Cover the foam float of an underwater vehicle so that ropes slide off; it must lift straight up. Datum: mid-length, centreline, ground; x forward, y to port, z up; mm.

- Foam: 1,206 × 926 up to z 785, its upright corners rounded to 20; above, 922 wide, top z 896.5 flat over x ±412, its long edges chamfered 18 × 18, ends falling 32°.
- Frame faces: y ±475.
- Thruster tunnels: 214 across at (10, ±325), each with four M4 on radius 115 at 45°.
- Instrument heads: up to 88 across at (300, ±255), three M4 on radius 62 at 0°, 120°, 240°; 50 across at (300, 0), four M4 on radius 43 at 45°.
- M10 lifting studs: (16, ±170).
- Tether path: 80 wide, x 60 to −530.
- Bow lamp bay: foam cut 148 wide, up to z 724; in it a lamp and a camera, 56 across, look forward at y ±35, z 680.
- Side inserts, 16 across, reach the frame at x −539, −38, 466, z 747.
- M6 fender screws, both ends: y ±154, ±394, z 688.

Sun, salt, −5 to 40 °C. Six yearly.

Six covers a year don't pay for a closed mould, so this is one sheet vacuum-formed over a male tool, then trimmed and drilled. ASA keeps its colour and toughness in sunlight.

- **Form:** 3.5 mm nominal wall, open below, with 1.5° draft to leave the tool. Forming stretches 1.16 m² of sheet to about 1.94 m², so the sheet starts at 6 mm and averages 3.6 mm, thicker on top and thinner down the sides. The top is at z 900 and both ends fall 32°, following the foam. Edges along the flanks have a 22 mm radius so that ropes slide.
- **Width:** 946 mm at the lower rim, which leaves 2 mm to the frame on each side.
- **Lifting off:** the side inserts stand in its way. Slots 20 mm wide, open at the rim and ending at z 757, let it rise past them.
- **Openings:** 214 mm for the tunnels, 92 and 54 mm for the instruments. The tether slot is 90 mm wide, and the bow notch 148 mm wide up to z 738 with 45 mm corners.
- **Screws:** plain clearance holes, 4.5, 6.6 and 11 mm.

CAD program (build123d, mm):

```python
"""Fairing."""

import math
from build123d import *

CLEAR = {3: 3.4, 4: 4.5, 5: 5.5, 6: 6.6, 8: 9, 10: 11}  # ISO 273 medium
END_FENDER = dict(y=82, z=688, length=384, holes=[72, 312])
FAIRING_X, FAIRING_Y, FAIRING_LOW, TOP = 613, 473, 664, 900
FAIRING_WALL, FAIRING_DRAFT, FAIRING_EDGE = 3.5, 1.5, 22
FLAT_X, SLOPE = 432, 32  # half length of the flat top, fall of bow and stern
FLOAT_SCREWS, FLOAT_SCREW_Z, FAIRING_SLOT = (-539, -38, 466), 747, 20
STUDS = [(x, s * y) for x, y in ((16, 170), (-300, 120)) for s in (-1, 1)]
LIFT_X = 10
LIFT_Y = 325
TUNNEL_D = 214
GRILLE_SCREW_R = 115
WELL_X = 300
WELL_Y = 255
GUARD = dict(ring=142, hole=92, foot=60, screws=62, legs=3, high=70, turn=60)
STROBE_GUARD = dict(ring=104, hole=54, foot=42, screws=43, legs=4, high=76, turn=0)
SLOT_Y, SLOT_FRONT, SLOT_BACK = 45, 65, 540
NOTCH_Y = 74
NOTCH_TOP = 738
NOTCH_R = 45
UP = (0, 0, 1)
AHEAD = (1, 0, 0)
SIDES = (-1, 1)
BELOW = (Align.CENTER, Align.CENTER, Align.MAX)


def polar(r, angle):
    return r * math.cos(math.radians(angle)), r * math.sin(math.radians(angle))


def tan(angle):
    return math.tan(math.radians(angle))


def facing(x, y, z, way=UP):
    """A place whose z points along way."""
    return Plane((x, y, z), x_dir=(0, 1, 0) if abs(way[0]) > 0.999 else Vector(1, 0, 0) - Vector(way) * way[0], z_dir=way).location


def outline(*corners):
    """A closed outline through (x, y) or (x, y, corner radius)."""
    if sum(a[0] * b[1] - b[0] * a[1] for a, b in zip(corners, corners[1:] + corners[:1])) < 0:
        corners = corners[::-1]
    with BuildSketch() as sketch:
        Polygon(*[c[:2] for c in corners], align=None)
        for c in corners:
            if len(c) > 2:
                fillet(sketch.vertices().sort_by_distance((c[0], c[1], 0))[0], c[2])
    return sketch.sketch


def drill(d, depth, *places):
    with Locations(*places):
        Cylinder(d / 2, depth, align=BELOW, mode=Mode.SUBTRACT)


def fairing_body(inset, low=FAIRING_LOW):
    """The fairing's outer shape, or with the wall as inset its inner one, drawn down to low."""
    flat, lean = FLAT_X - inset * tan(SLOPE / 2), tan(FAIRING_DRAFT)
    x, y, top = FAIRING_X - inset + (FAIRING_LOW - low) * lean, FAIRING_Y - inset + (FAIRING_LOW - low) * lean, TOP - inset
    knee = (top - (x - flat) * tan(SLOPE) - lean * low * tan(SLOPE)) / (1 - lean * tan(SLOPE))
    half = [(x, low), (x - (knee - low) * lean, knee, 34 - inset), (flat, top, 90 - inset)]
    with BuildPart() as part:
        extrude(Plane.XZ * outline(*half, *[(-c[0], *c[1:]) for c in half[::-1]]), y, both=True)
        high = y - (top + 5 - low) * lean
        extrude(Plane.YZ * outline((-y, low), (y, low), (high, top + 5), (-high, top + 5)), x + 5, both=True, mode=Mode.INTERSECT)
        flanks = [part.faces().sort_by(Axis.Y)[k] for k in (0, -1)]
        fillet([e for f in flanks for e in f.edges() if e.center().Z > low + 1], FAIRING_EDGE - inset)
    return part.part


def end_fenders():
    """Bow and stern, each on the fairing's drafted wall."""
    wall = FAIRING_X - (END_FENDER["z"] - FAIRING_LOW) * tan(FAIRING_DRAFT)
    return [Rot(0, 0, turn) * Pos(wall, y, END_FENDER["z"]) * Rot(0, -FAIRING_DRAFT, 0) * facing(0, 0, 0, AHEAD)
            for turn in (0, 180) for y in (END_FENDER["y"], -END_FENDER["y"] - END_FENDER["length"])]


def end_fender_holes():
    return [p * Pos(u, 0) for p in end_fenders() for u in END_FENDER["holes"]]


GUARDS = [((WELL_X, -WELL_Y), GUARD), ((WELL_X, 0), STROBE_GUARD), ((WELL_X, WELL_Y), GUARD)]
GRILLE_SCREWS = [polar(GRILLE_SCREW_R, 45 + 90 * k) for k in range(4)]


def ring_screws(guard):
    return [polar(guard["screws"], guard["turn"] + 360 * (k + 0.5) / guard["legs"]) for k in range(guard["legs"])]


GUARD_SCREWS = [[(at[0] + u, at[1] + v) for u, v in ring_screws(guard)] for at, guard in GUARDS]
TOP_SCREWS = [(LIFT_X + u, s * LIFT_Y + v) for s in SIDES for u, v in GRILLE_SCREWS] + sum(GUARD_SCREWS, [])

with BuildPart() as part:
    add(fairing_body(0))
    add(fairing_body(FAIRING_WALL), mode=Mode.SUBTRACT)
    drill(TUNNEL_D, 10, *[(LIFT_X, s * LIFT_Y, TOP) for s in SIDES])
    for at, guard in GUARDS:
        drill(guard["hole"], 10, (*at, TOP))
    drill(CLEAR[4], 10, *[(*p, TOP) for p in TOP_SCREWS])
    drill(CLEAR[10], 10, *[(*p, TOP) for p in STUDS[:2]])
    extrude(Plane.XY.offset(TOP) * outline((-SLOT_BACK, -SLOT_Y, 20), (SLOT_FRONT, -SLOT_Y, 40), (SLOT_FRONT, SLOT_Y, 40), (-SLOT_BACK, SLOT_Y, 20)), -90, mode=Mode.SUBTRACT)
    notch = outline((-NOTCH_Y, FAIRING_LOW - 10), (NOTCH_Y, FAIRING_LOW - 10), (NOTCH_Y, NOTCH_TOP, NOTCH_R), (-NOTCH_Y, NOTCH_TOP, NOTCH_R))
    extrude(Plane.YZ.offset(FAIRING_X + 1) * notch, -20, mode=Mode.SUBTRACT)
    with Locations(*[(x, s * FAIRING_Y, FLOAT_SCREW_Z + FAIRING_SLOT / 2) for x in FLOAT_SCREWS for s in SIDES]):
        Box(FAIRING_SLOT, 20, 100, align=BELOW, mode=Mode.SUBTRACT)  # it lifts off past the float's inserts
    drill(CLEAR[6], 10, *[p * Pos(0, 0, 1) for p in end_fender_holes()])

result = part.part
```
